Engine noise has to be absorbed under the flat steel roof of a generator enclosure, in five bays divided by four cross channels that are 50 mm wide, 25 mm deep and 374 mm apart between centres. The bays are 324 to 329 mm long, and the wall flanges leave 840 mm across them; inside that width, pipe stays along one side reach up to 32 mm below the roof sheet, and a lagged exhaust pipe passes 104 mm below it. One absorber goes into each bay from underneath before the roof is fitted, which makes 6,000 a year.

One size for all five bays means one cutting die for 6,000 pieces a year, so the shortest bay sets the length. I make the lining a plain rectangle of 322 × 830 mm, die cut from 25 mm self-adhesive acoustic foam. It hangs over a diesel engine and its exhaust, where plain foam would feed a fire, so the foam must be a flame-retardant grade, UL 94 HF-1.

In a 324 mm bay that leaves 1 mm at each channel, so very little bare steel is left to reflect sound. Across the roof it leaves 5 mm at each wall flange, and the roof can come down without the foam catching.

At 25 mm the foam lies flush with the channels and 7 mm above the pipe stays. The lagged exhaust stays 79 mm below its face. The adhesive holds the whole area, so the roof needs no holes for pins or screws that could let rain in.

The model, in CadQuery:

```python
"""Roof lining."""

import cadquery as cq

WIDTH = 940
FOAM = 25
WALL_FOOT = 50
ROOF_BOW_W = 50
ROOF_BOW_PITCH = 374
ROOF_SPAN = WIDTH - 2 * WALL_FOOT - 10

result = (
    cq.Workplane("XY")
    .workplane(offset=-FOAM)
    .rect(ROOF_BOW_PITCH - ROOF_BOW_W - 2, ROOF_SPAN)
    .extrude(FOAM)
)
```
